A baggage door needs something to pull it open by, held by the lock, with no extra holes in the door. Sizes are from the lock's axis and the door's front skin.

- The lock's body is 19 mm round with two flats 16 mm apart, turned 45 degrees counterclockwise from upright, seen from outside. Its head is 23 mm across and clamps this part, with its underside 2 mm above the skin.
- Below the lock, an edge trim stands 1.7 mm above the skin from 23 to 40 mm down. The frame's bead, just as high, lies 45 to 49 mm down.
- A fingertip must get behind it from below or from the side.
- It may stand at most 20 mm above the skin.
- People tug with 60 N, at worst on its very end.
- Rain and bare hands: no rust, no sharp edges.
- 20,000 a year.

Polished 304 stainless steel stands the weather and handling without a coating that fingers would wear off. The head leaves room for 2 mm sheet. With 60 N at the very tip, the bending at the head's edge is 60 × 34.5/(21.6 × 2²/6) = 144 MPa, or about 145 MPa with the edges rounded, below the steel's yield of about 205 MPa.

The strip starts as a 25 mm eye and tapers to a tip about 11.5 mm wide with R4.5 corners. It rises at 50 degrees, levels out 15.5 mm above the skin, and turns down at the end to give the finger a hook. The top is 17.5 mm up. The tip clears the trim by about 10 mm, enough for a bare fingertip but tight in a glove.

The double-D hole has 0.3 mm of play and keeps the pull from turning. The first bend starts 5 mm beyond it, so a progressive die can pierce first and form after.

Blanking leaves square edges, with a burr on one side that can cut a finger, just where people tug. So the die coins a 0.5 mm radius on both sides of the whole outline before it bends the strip, and the formed part is tumbled to take off any burr. A 20 mm radius blends the strip into the eye, so that the rounding runs on without a nick. The eye stays flat to 24 mm across, which still seats the lock's 23 mm head.

The model, in CadQuery:

```python
"""Finger pull. The origin is on the lock's axis at the door's front skin; x points down the door, y to the right and z outward."""

import math

import cadquery as cq

BODY_D = 19
BODY_FLATS = 16
FLATS_ANGLE = 45  # counterclockwise from upright, seen from outside the door
HOLE_PLAY = 0.3
PULL_T, PULL_EYE, PULL_TIP_W, PULL_TIP_R = 2, 25, 11, 4.5
PULL_FLAT, PULL_RISE, PULL_TOP, PULL_TIP = 15, 16.5, 4.5, 8.5
PULL_UP, PULL_UP_R, PULL_DOWN, PULL_OVER_R = 50, 2, 25, 4
PULL_EDGE_R, PULL_NECK_R = 0.5, 20  # coined round the outline; blend between strip and eye


def double_d(play, height):
    flats = (
        cq.Workplane("XY")
        .rect(BODY_FLATS + play, 2 * BODY_D)
        .extrude(height)
        .rotate((0, 0, 0), (0, 0, 1), FLATS_ANGLE)
    )
    return cq.Workplane("XY").circle((BODY_D + play) / 2).extrude(height).intersect(flats)


def bend(radius, start, end):
    """Step from one end of an arc to the other, as its heading turns from start to end."""
    chord = 2 * radius * math.sin(math.radians(abs(end - start) / 2))
    heading = math.radians((start + end) / 2)
    return chord * math.cos(heading), chord * math.sin(heading)


def pull_profile():
    return (
        cq.Workplane("XZ")
        # underside, from the eye to the tip
        .lineTo(PULL_FLAT, 0)
        .tangentArcPoint(bend(PULL_UP_R + PULL_T, 0, PULL_UP))
        .polarLine(PULL_RISE, PULL_UP)
        .tangentArcPoint(bend(PULL_OVER_R, PULL_UP, 0))
        .line(PULL_TOP, 0)
        .tangentArcPoint(bend(PULL_OVER_R, 0, -PULL_DOWN))
        .polarLine(PULL_TIP, -PULL_DOWN)
        # upper side, back to the eye
        .polarLine(PULL_T, 90 - PULL_DOWN)
        .polarLine(PULL_TIP, 180 - PULL_DOWN)
        .tangentArcPoint(bend(PULL_OVER_R + PULL_T, 180 - PULL_DOWN, 180))
        .line(-PULL_TOP, 0)
        .tangentArcPoint(bend(PULL_OVER_R + PULL_T, 180, 180 + PULL_UP))
        .polarLine(PULL_RISE, 180 + PULL_UP)
        .tangentArcPoint(bend(PULL_UP_R, 180 + PULL_UP, 180))
        .line(-PULL_FLAT, 0)
        .close()
    )


thickness = PULL_T
eye = PULL_EYE
tip_w = PULL_TIP_W
tip_r = PULL_TIP_R
hole = double_d(HOLE_PLAY, thickness)

up, down = math.radians(PULL_UP), math.radians(PULL_DOWN)
reach = (
    PULL_FLAT
    + (PULL_UP_R + PULL_OVER_R + PULL_T) * math.sin(up)
    + PULL_RISE * math.cos(up)
    + PULL_TOP
    + (PULL_OVER_R + PULL_T / 2) * math.sin(down)
    + PULL_TIP * math.cos(down)
    + thickness
)
taper = (
    cq.Workplane("XY")
    .polyline([(0, -eye / 2), (reach, -tip_w / 2), (reach, tip_w / 2), (0, eye / 2)])
    .close()
    .extrude(reach, both=True)
)
strip = (
    pull_profile()
    .extrude(eye, both=True)
    .intersect(taper)
    .faces(">X")
    .edges("not |Y")
    .fillet(tip_r)
)

result = (
    strip
    .union(cq.Workplane("XY").circle(eye / 2).extrude(thickness))
    .edges("|Z")
    .fillet(PULL_NECK_R)
    # from the tip's end, the rounding follows the smooth outline all the way round
    .faces(">X")
    .edges("|Y")
    .fillet(PULL_EDGE_R)
    .cut(hole.rotate((0, 0, 0), (0, 0, 1), 90))
)
```
